- Job: carry the butt joint between two sill tubes of a machine guard on one leg, and tie the tubes together.
- Datum: leg axis; x runs along the joint; tube undersides are 125 mm above the floor.
- The leg is a 60 x 60 mm stainless tube that comes up from the floor under the first tube.
- The second tube starts at x = 90 mm on two of the legs and at x = 100 mm on the third. The piece must fit all three.
- Tubes: 6 mm walls, at least 60 mm wide, tapped M6 from below where needed.
- Load: the end of the second tube presses down with up to 2 kN from doors, tube and a person stepping on it.
- Wet floor, slurry.
- 90 a year.

A flat plate does this job: 300 x 60 x 8 mm, stainless 304, cut by laser and drilled. The leg is welded under one end and is 60 mm wide too, so the sides line up.

Three 6.6 mm holes lie at x = 65, 170 and 240 mm. The first holds the tube above the leg, the other two hold the second tube. Both joint positions, 90 and 100, fall between the first and second hole, so one plate serves all three legs. The first hole is 35 mm from the leg's face, which leaves room for a key.

The worst case is the joint at 100 mm. There 2 kN acts 35 mm beyond the first screw and gives 70 Nm. Beside that hole the section is 53.4 x 8 mm, so the stress is about 123 MPa, against a yield point of 205.

The part in build123d (millimetres):

```python
"""Leg plate."""

from build123d import *

PITCH = {4: 0.7, 5: 0.8, 6: 1, 8: 1.25, 10: 1.5, 12: 1.75, 16: 2, 20: 2.5, 24: 3}
CLEARANCE = {4: 4.5, 5: 5.5, 6: 6.6, 8: 9, 10: 11, 12: 13.5, 16: 17.5}
CLINCH_HOLE = 6.4
WASHER = (6.4, 18, 1.6)  # ISO 7093, under the screws that bear on plastic
HALF_WIDTH = 3160
SILL_Z = (125, 275)
LEG, LEG_PLATE, LEG_HOLES = 60, (300, 8), (65, 170, 240)
Y = Vector(0, 1, 0)
Z = Vector(0, 0, 1)
HERE, CUT = Location(), Mode.SUBTRACT
ON_BASE = (Align.CENTER, Align.CENTER, Align.MIN)


def stand(point, up=Z, along=None):
    return Location(Plane(origin=point, x_dir=along, z_dir=up))


def span(middle, size):
    return middle - size / 2, middle + size / 2


def block(x, y, z, mode=Mode.ADD):
    with Locations((sum(x) / 2, sum(y) / 2, sum(z) / 2)):
        Box(abs(x[1] - x[0]), abs(y[1] - y[0]), abs(z[1] - z[0]), mode=mode)


def rods(points, way, d, length, mode=Mode.ADD):
    with Locations(*[stand(p, way) for p in points]):
        Cylinder(d / 2, length, align=ON_BASE, mode=mode)


def mirrored(v):
    return Vector(-v.X, v.Y, v.Z)


def heading(frame, way):
    return (frame * Pos(way)).position - frame.position


class Screws:
    """Screws of one size. points: where the heads bear; way: out of the work; grip: what they pass before their thread;
    frames: where the pattern stands in the machine; both: it is repeated on the left side; nut: the piece that lies
    behind the grip and a sheet of that thickness. All are class 12.9 or stainless, and set in thread-locker."""

    seats = {}

    def __init__(self, size, points, way, grip, frames=(HERE,), both=False, head="Screw", nut=None, sheet=0, washer=False):
        self.d, self.length = (int(n) for n in size[1:].split("x"))
        self.points, self.way, self.grip, self.sheet, self.copies, self.nuts, self.washers = [Vector(p) for p in points], way, grip, sheet, [], [], []
        places = [((f * Pos(p)).position, heading(f, way)) for f in frames for p in self.points]
        for point, out in places + [(mirrored(p), mirrored(w)) for p, w in places if both]:
            self.copies.append(self.listed(f"{head} {size}", point + out * WASHER[2] * washer, out))
            if washer:
                self.washers.append(self.listed(f"Large washer M{self.d}", point, out))
            if nut:
                self.nuts.append(self.listed(f"{nut} M{self.d}", point - out * (grip + sheet), -out))

    def listed(self, piece, point, out):
        self.seats.setdefault(piece, []).append(stand(point, out))
        return f"{piece}-{len(self.seats[piece])}", out

    def seen(self, frame, depth):
        """The pattern in another piece's coordinates, so deep under the heads, and the way in."""
        return [(frame * Pos(p - self.way * depth)).position for p in self.points], heading(frame, -self.way)

    def threads(self, depth=None, frame=HERE):
        points, way = self.seen(frame, self.grip)
        return [thread(self.d, p, p + way * (depth or self.length - self.grip + 3)) for p in points]


def thread(d, start, end, male=False, pitch=None):
    return {"male": male, "d": d, "pitch": pitch or PITCH[d], "from": list(start), "to": list(end)}


def clear(*sets, frame=HERE):
    for s in sets:
        rods(*s.seen(frame, 0), CLEARANCE[s.d], s.grip, CUT)
        if s.sheet:
            rods(*s.seen(frame, s.grip), CLINCH_HOLE, s.sheet, CUT)


SIDES = (1, -1)
LEGS = [stand((s * (HALF_WIDTH - LEG / 2), LEG / 2, 0), Z, Y) for s in SIDES] + [Pos(-100, LEG / 2, 0)]
LEG_SCREWS = Screws("M6x16", [(x, 0, SILL_Z[0] - LEG_PLATE[1]) for x in LEG_HOLES], -Z, LEG_PLATE[1], LEGS)

with BuildPart() as plate:
    block((-LEG / 2, LEG_PLATE[0] - LEG / 2), span(0, LEG), (SILL_Z[0] - LEG_PLATE[1], SILL_Z[0]))
    clear(LEG_SCREWS)

result = plate.part
```
